Please design the seal between a shower valve's facing plate and the tiles. It keeps spray out of the wall cavity.

Take the plate's middle as datum. The plate is 154 wide and 277.5 high, with sharp corners, and the seal must not show at its edge. The tile opening behind it is 120 × 210. Through plate and seal pass a Ø75 cover at the middle, two Ø32 tubes 67 above and below, and two M5 screws 95 above and below. The plate's holes are larger than these parts, so water can come through them, and the seal has to stop it there too.

The two screws pull the plate to the wall by hand force. Tiles may be a few tenths of a millimetre out of level. The fitter slides the seal on over the cover, and puts the screws and tubes through it afterwards. Quantity: 3,000 a year, with little money for tools.

Water can come in round the plate's edge and through its holes, so one flat sheet has to seal both. I use closed-cell foam, which doesn't soak up water and yields under two hand-tightened screws. It is 2 mm thick, to follow tiles that are slightly out of level.

The outline is 148 × 271.5, which sets it 3 mm back from the plate's edge, out of sight, and still laps the tile opening by 14 mm at the sides.

All openings are 3 % smaller than what passes through them: Ø72.75 for the cover, Ø31 for the tubes and Ø4.85 for the screws. The foam stretches over them and hugs them.

A steel-rule die cuts it in one stroke and costs little. That process wants wide webs; the narrowest, between tube and screw, is 10 mm.

The model, in CadQuery:

```python
"""Gasket."""

import cadquery as cq

PLATE_W = 154
PLATE_H = 277.5
FLOW_Y, SCREW_Y = 67, 95
SCREW_D = 5
GASKET_T = 2
GASKET_INSET = 3
GASKET_GRIP = 0.97
COVER_D = 75
SHROUD_D = 32
FLOWS = [(0, FLOW_Y), (0, -FLOW_Y)]
SCREWS = [(0, SCREW_Y), (0, -SCREW_Y)]

gasket = (
    cq.Workplane("XY")
    .rect(PLATE_W - 2 * GASKET_INSET, PLATE_H - 2 * GASKET_INSET)
    .extrude(GASKET_T)
    .edges("|Z")
    .fillet(1)
    .workplane(origin=(0, 0, 0))
    .circle(GASKET_GRIP * COVER_D / 2)
    .cutThruAll()
    .pushPoints(FLOWS)
    .circle(GASKET_GRIP * SHROUD_D / 2)
    .cutThruAll()
    .pushPoints(SCREWS)
    .circle(GASKET_GRIP * SCREW_D / 2)
    .cutThruAll()
)

result = gasket
```
